This is the front end of a 60 mm servo motor, the piece that bolts to the machine and holds the front bearing. Measured rearward from the mounting face, it offers a 60 mm square, a pilot 50 h7 standing 3 mm forward, and four 5.5 mm holes on a 70 mm circle for M5 screws with 8.5 mm heads, put in from behind. A 15 x 35 x 11 bearing has its front face at 0.5 mm; a 46.2 mm disc lies on that face and takes three M2.5 screws on a 20.4 mm radius, at 90, 210 and 330 degrees. At 12 mm begins the motor's frame, with a 54 mm bore, four M3 tie screws at (±15.5, ±26) that reach 8.5 mm in, and a 3 mm dowel at (26, -15.5) standing out 3 mm.

The bearing brings 281 N across and up to 108 N along the axis. A 27 mm rotor must pass through, the frame joint must be watertight, and 60,000 are needed a year.

Pockets, bosses and a spigot at 60,000 a year point to die casting, in A380, with stock left on the faces that fit and turned afterwards.

The corners drop to ears 6 mm thick, so the M5 heads pass beside the body. The bearing seat ends in a lip with a 30.6 mm hole: it stops the 35 mm ring and still lets the 27 mm rotor through. A recess of 46.6 mm in the pilot takes the disc.

A cored ring round the seat keeps the walls even. Three bosses stand in it for the M2.5 threads, which end blind. The tie threads are 9.3 mm deep, and their drill points stop about 1.4 mm short of the mounting face. Three of the four remaining lobes are cored; the fourth takes the dowel in a 3.2 mm hole.

The spigot enters the 54 mm bore with 0.03 mm of play. Its groove, 0.77 mm deep, squeezes a 1 mm O-ring by about a fifth.

The part in FreeCAD (millimetres):

```python
"""Front flange."""

import math
import FreeCAD as App
import Part
from FreeCAD import Vector

FLANGE = 60
FLANGE_CORNER = 3.5
EAR = 6
MOUNT_CIRCLE, MOUNT_HOLE = 70, 5.5
PILOT_D, PILOT_HIGH = 49.99, 3
RELIEF, RELIEF_R, EDGE_R = 10.3, 5.5, 1.8
DRAFT, CORE_DRAFT = 1, 3
LEAD_IN, BREAK = 0.4, 0.3
FRAME_AT = 12
TIES = [(x, y) for x in (-15.5, 15.5) for y in (-26, 26)]
DOWEL_PLACE = (26, -15.5)
DOWEL_HOLE = 3.2
PRY_WIDE = 11
PRY_DEEP = 1
PRY_HIGH = 2
FRONT_PRY_DROP = 2.5
TAP_DRILL = {2: 1.6, 2.5: 2.05, 3: 2.5}
DRILL_POINT = 140
TAP_RUN_OUT = 0.8
FRONT_BORE = 54
SPIGOT_LONG, SPIGOT_PLAY, SPIGOT_WALL = 3.5, 0.03, 1.8
GROOVE_FROM = 1
GROOVE_WIDE = 1.5
GROOVE_DEEP = 0.77
FRONT_BEARING, FRONT_BEARING_AT = (15, 35, 11, 21.4), 0.5
COLLAR_AT = FRONT_BEARING_AT + FRONT_BEARING[2]
RECESS_D, RECESS_FLOOR = 46.6, FRONT_BEARING_AT
LIP_D, LIP_END, SEAT_PLAY = 30.6, 12.8, 0.02
POCKET_IN, POCKET_SLOPE, POCKET_FLOOR, POCKET_BOSS_D, POCKET_BOSS_TOP = 20.4, 2, 3, 5, 9
LOBE_CORES, LOBE_CORE_D = [(y, x) for x, y in TIES if (y, x) != DOWEL_PLACE], 4
FACE_SCREW_R, FACE_SCREW_ANGLES = 20.4, (90, 210, 330)
FACE_THREAD, TIE_THREAD = 6, 9.3
UP = Vector(0, 0, 1)
DOWN = Vector(0, 0, -1)


def tan(degrees):
    return math.tan(math.radians(degrees))


def polar(radius, degrees):
    return radius * math.cos(math.radians(degrees)), radius * math.sin(math.radians(degrees))


MOUNT_HOLES = [polar(MOUNT_CIRCLE / 2, angle) for angle in range(45, 360, 90)]
FACE_SCREWS = [polar(FACE_SCREW_R, angle) for angle in FACE_SCREW_ANGLES]


def half_section(*corners):
    """What a round piece shows on one side of its axis, from (radius, z) corners."""
    points = [Vector(radius, 0, z) for radius, z in corners]
    return Part.Face(Part.makePolygon(points + points[:1]))


def turned(*corners):
    """A round piece from the corners of its half section."""
    return half_section(*corners).revolve(Vector(0, 0, 0), UP, 360)


def all_round(quarter):
    """The arcs of one quarter, repeated counterclockwise. Hollow arcs have a negative radius."""
    arcs = []
    for turn in range(0, 360, 90):
        for x, y, r, heading in quarter:
            centre = App.Rotation(UP, turn).multVec(Vector(x, y, 0))
            arcs.append((centre.x, centre.y, r, heading + turn))
    return arcs


def ear_outline(across):
    """The rounded square, as the (x, y, radius, heading) of its corner arcs."""
    middle = across / 2 - FLANGE_CORNER
    return all_round([(middle, middle, FLANGE_CORNER, 0)])


def body_outline(across):
    """The square with a relief at each corner for the mounting bolt and its key."""
    side, inner = across / 2, across / 2 - RELIEF
    return all_round([(side - EDGE_R, inner - EDGE_R, EDGE_R, 0),
                      (inner + RELIEF_R, inner + RELIEF_R, -RELIEF_R, 90),
                      (inner - EDGE_R, side - EDGE_R, EDGE_R, 0)])


def drafted(outline, low, high, angle):
    """An outline at z = 0 drawn out along z, its sides leaning in by the draft angle, from low to high."""
    sections = []
    for z in (low, high):
        arcs = []
        for x, y, r, heading in outline:
            step = math.copysign(45, r)
            arcs.append([Vector(x, y, z) + Vector(*polar(r - z * tan(angle), heading + i * step), 0)
                         for i in range(3)])
        edges = []
        for arc, following in zip(arcs, arcs[1:] + arcs[:1]):
            edges += [Part.Arc(*arc).toShape(), Part.makeLine(arc[2], following[0])]
        sections.append(Part.Wire(edges))
    return Part.makeLoft(sections, True, True)


def point_length(d):
    return d / 2 / tan(DRILL_POINT / 2)


def blind_hole(d, deep):
    """A drilled hole from z = 0 down."""
    return turned((0, 0), (d / 2, 0), (d / 2, -deep), (0, -deep - point_length(d)))


def tapped_hole(d, deep):
    """A blind thread from z = 0 down, with the tap drill's run-out."""
    drill, end = TAP_DRILL[d], deep + TAP_RUN_OUT
    return turned((0, 0), (d / 2, 0), (d / 2, -deep), (drill / 2, -deep), (drill / 2, -end),
                  (0, -end - point_length(drill)))


def spigot_corners(bore, root, way):
    """Outside of a spigot with its O-ring groove, from its root to its tip."""
    r = (bore - SPIGOT_PLAY) / 2
    steps = [(r, 0), (r, GROOVE_FROM), (r - GROOVE_DEEP, GROOVE_FROM), (r - GROOVE_DEEP, GROOVE_FROM + GROOVE_WIDE),
             (r, GROOVE_FROM + GROOVE_WIDE), (r, SPIGOT_LONG - LEAD_IN), (r - LEAD_IN, SPIGOT_LONG)]
    return [(radius, root + way * along) for radius, along in steps]


def pry_notches(drop, z):
    """A screwdriver's way into a joint with the frame, on both sides."""
    notches = []
    for x in (-FLANGE / 2, FLANGE / 2):
        sections = []
        for deep in (0, PRY_DEEP):
            dx = PRY_HIGH - deep * tan(CORE_DRAFT)
            dy = PRY_WIDE / 2 - deep * tan(CORE_DRAFT)
            points = [Vector(x + i * dx, -drop + j * dy, z - deep) for i, j in ((-1, -1), (1, -1), (1, 1), (-1, 1))]
            sections.append(Part.makePolygon(points + points[:1]))
        notches.append(Part.makeLoft(sections, True, True))
    return notches


def flange_pocket():
    """Cored ring round the front bearing's boss, with a boss for each face screw"""
    spigot_in, spigot_end = FRONT_BORE / 2 - SPIGOT_WALL, FRAME_AT + SPIGOT_LONG
    pocket = turned((0, LIP_END), (POCKET_IN - POCKET_SLOPE, LIP_END), (POCKET_IN, POCKET_BOSS_TOP),
                    (POCKET_IN + (POCKET_BOSS_TOP - POCKET_FLOOR) * tan(CORE_DRAFT), POCKET_FLOOR),
                    (spigot_in - (spigot_end - POCKET_FLOOR) * tan(CORE_DRAFT), POCKET_FLOOR),
                    (spigot_in, spigot_end), (0, spigot_end))
    pocket = pocket.makeFillet(1, [e for e in pocket.Edges if e.BoundBox.ZMax < POCKET_FLOOR + 0.01])
    high = POCKET_BOSS_TOP - POCKET_FLOOR
    bosses = [Part.makeCone(POCKET_BOSS_D / 2, POCKET_BOSS_D / 2 - high * tan(CORE_DRAFT), high,
                            Vector(x, y, POCKET_FLOOR)) for x, y in FACE_SCREWS]
    return pocket.cut(bosses)


def flange_body():
    pilot = PILOT_D / 2
    body = drafted(ear_outline(FLANGE), 0, EAR, DRAFT)
    body = body.fuse(drafted(body_outline(FLANGE), EAR, FRAME_AT, DRAFT))
    body = body.fuse(turned((0, 0), (pilot, 0), (pilot, BREAK - PILOT_HIGH), (pilot - BREAK, -PILOT_HIGH), (0, -PILOT_HIGH)))
    body = body.fuse(turned((0, FRAME_AT), *spigot_corners(FRONT_BORE, FRAME_AT, 1), (0, FRAME_AT + SPIGOT_LONG)))
    body = body.removeSplitter().cut(flange_pocket())
    # The three lobes that have no tie screw or dowel are cored
    deep = FRAME_AT - POCKET_FLOOR
    cores = [Part.makeCone(LOBE_CORE_D / 2, LOBE_CORE_D / 2 - deep * tan(CORE_DRAFT), deep,
                           Vector(x, y, FRAME_AT), DOWN) for x, y in LOBE_CORES]
    return body.cut(cores + pry_notches(FRONT_PRY_DROP, FRAME_AT))


def flange_bore_corners():
    """Recess for the retainer, bearing seat 35 H7 and its lip."""
    recess, seat = RECESS_D / 2, (FRONT_BEARING[1] + SEAT_PLAY) / 2
    return [(recess + BREAK, -PILOT_HIGH), (recess, BREAK - PILOT_HIGH), (recess, RECESS_FLOOR), (seat + LEAD_IN, RECESS_FLOOR),
            (seat, RECESS_FLOOR + LEAD_IN), (seat, COLLAR_AT), (LIP_D / 2, COLLAR_AT), (LIP_D / 2, LIP_END)]


flange = flange_body()
flange = flange.cut(turned((0, -PILOT_HIGH), *flange_bore_corners(), (0, LIP_END)))
holes = [Part.makeCylinder(MOUNT_HOLE / 2, EAR, Vector(x, y, 0)) for x, y in MOUNT_HOLES]
face_hole = tapped_hole(2.5, FACE_THREAD).rotated(Vector(0, 0, 0), Vector(1, 0, 0), 180)
holes += [face_hole.translated(Vector(x, y, RECESS_FLOOR)) for x, y in FACE_SCREWS]
holes += [tapped_hole(3, TIE_THREAD).translated(Vector(x, y, FRAME_AT)) for x, y in TIES]
holes.append(blind_hole(DOWEL_HOLE, TIE_THREAD).translated(Vector(*DOWEL_PLACE, FRAME_AT)))
flange = flange.cut(holes)

result = flange.removeSplitter()
Part.show(result)
```
